- This piece reaches from the cross tube of a short weighing lever to the hanger that holds the lever's nose up.
- Measured from the lever's pivot line: the 20 mm cross tube is centred at 57 mm, the nose knife's edge lies at 173 mm, and all three are level.
- The nose knife is 6.05 mm square and stands on edge, its working edge down.
- The hanger's cheeks straddle the tongue, 6.5 mm apart.
- Another lever passes overhead, its underside at least 17 mm above the tube's centre line.
- Load: the hanger pushes up on the knife with up to 260 N.
- The tongue is fixed to the tube for good, and must not be fitted upside down.
- Needed: 2,000 a year, for dry rooms.

A flat plate on edge is stiff in the direction of the load and slips between the hanger's cheeks. At 5 mm thick it has 0.75 mm of room each side. It is laser cut from S355, broached for the knife and welded to the tube.

The plate is 24 mm deep, with a 28 mm boss round the 20.2 mm tube hole; the boss stays at least 3 mm under the lever overhead. The worst section is beside that hole: 260 N x 109 mm / 381 mm³ = 74 MPa, far below yield.

The knife sits in a 6 mm square seat, with a small round relief that leaves its edge free. At the nose the upper corner is rounded to 5 mm and the lower one cut off by 10 mm, which shows the welder which side is down.

The part in FreeCAD (millimetres):

```python
"""Lever tongue."""

from math import sqrt

import FreeCAD as App
import Part
from FreeCAD import Vector

PLATFORM_Y = 287
KNIFE = 6.05
KNIFE_SEAT = 6
EDGE_RELIEF = 1.2
KNIFE_HALF = KNIFE / sqrt(2)
LONG_Y = 460
CENTRE_ARM = LONG_Y - PLATFORM_Y
PLATE_T = 5
LEVER_H = 24
CROSS_Y = 57
CROSS_HOLE = 20.2
CROSS_BOSS = 28


def seat(x, z, way):
    """It grips the knife's sides and leaves the working edge free; the edge points up (1) or down (-1)."""
    relief = Part.makeCylinder(EDGE_RELIEF / 2, PLATE_T, Vector(x, z, -PLATE_T / 2))
    middle = Vector(x, z - way * KNIFE_HALF, -PLATE_T / 2)
    r = KNIFE_SEAT / sqrt(2)
    corners = [middle + Vector(*c) for c in ((r, 0, 0), (0, r, 0), (-r, 0, 0), (0, -r, 0))]
    square = Part.Face(Part.makePolygon(corners + corners[:1]))
    return square.extrude(Vector(0, 0, PLATE_T)).fuse(relief)


def upright_edge(shape, x, y):
    """The edge along Z at x, y."""
    return [e for e in shape.Edges if e.CenterOfMass.distanceToPoint(Vector(x, y, 0)) < 1e-4]


end = CENTRE_ARM + LEVER_H / 2
outline = Part.makeBox(end - CROSS_Y, LEVER_H, PLATE_T, Vector(CROSS_Y, -LEVER_H / 2, -PLATE_T / 2))
outline = outline.makeFillet(5, upright_edge(outline, end, LEVER_H / 2))
outline = outline.makeChamfer(10, upright_edge(outline, end, -LEVER_H / 2))  # tells the welder which side is down

boss = Part.makeCylinder(CROSS_BOSS / 2, PLATE_T, Vector(CROSS_Y, 0, -PLATE_T / 2))
cross_hole = Part.makeCylinder(CROSS_HOLE / 2, PLATE_T, Vector(CROSS_Y, 0, -PLATE_T / 2))

result = outline.fuse(boss).cut(cross_hole).cut(seat(CENTRE_ARM, 0, -1)).removeSplitter()
Part.show(result)
```
